A micro servo hangs in a robot's neck with its ears against the underside of a wooden plate, and something must clamp the ears from below. With the middle of the servo's case as datum and y along it, the case is 22.8 mm long and 12.2 mm wide and reaches 15.9 mm below the ears, which are 32.3 mm long overall. Two M3 screws come down at y ±18. A flat lead, 3.5 × 1.1 mm, leaves the case's end face at the −y end, 12 mm below the ears; the servo is lowered in with lead and 9.8 × 5.7 mm plug first. When a hand leans on the robot's head, the ear at −y presses down with about 80 N. Pupils must be able to change the servo. Yearly need: 1,500.

A flat ring round the case does the job: 3 mm birch plywood, laser-cut, 22 × 47 mm. Its window is 12.7 × 23.3 mm, which clears the case by a quarter of a millimetre and leaves each ear 4.5 mm of wood to sit on. The plug passes the window easily. A notch 4 mm wide and 1.2 mm deep at the −y end lets the flat lead lie along the case as it goes down.

The screws pass just beyond the ears' ends, through 3.4 mm holes, so the servo's small ear holes aren't used and nothing is threaded into wood.

The 80 N acts about 4 mm from its screw, and the far screw takes only 9 N. Where the window begins, that bends the two 4.65 mm side strips with 9 × 29.7 = 267 N·mm, or 19 MPa. Birch plywood bears that along its face grain, but not across it: there only the middle one of three 1 mm plies carries, and 267 N·mm on two strips 4.65 mm wide and 1 mm thick makes 172 MPa, which breaks birch. So the plate must be cut with the face grain along its 47 mm, and the cutting file has to say so.

The part in OpenSCAD (millimetres):

```openscad
// Servo plate.

$fn = 96;

PLY = 3;  // birch plywood
CORNER = 2;  // corners that hands meet
BOLT_HOLE = 3.4;  // clearance for M3
SERVO_L = 22.8;
SERVO_W = 12.2;
SERVO_PLAY = 0.5;  // windows are this much larger than the case
SERVO_PLATE = [22, 47];
SERVO_BOLT_PITCH = 36;  // the screws pass close by the ears' ends
SERVO_NOTCH = [4, 1.2];  // lets the servo's lead through

// The window for the servo's case, and the two screws of its plate.
module servo_window(y) {
    translate([0, y]) {
        square([SERVO_W + SERVO_PLAY, SERVO_L + SERVO_PLAY], center = true);
        for (side = [-1, 1])
            translate([0, side * SERVO_BOLT_PITCH / 2])
                circle(d = BOLT_HOLE);
    }
}

module plate() {
    linear_extrude(PLY)
        difference() {
            offset(r = CORNER)
                offset(delta = -CORNER)
                    square(SERVO_PLATE, center = true);
            servo_window(0);
            translate([0, -(SERVO_L + SERVO_PLAY) / 2])
                square([SERVO_NOTCH[0], 2 * SERVO_NOTCH[1]], center = true);
        }
}

plate();
```
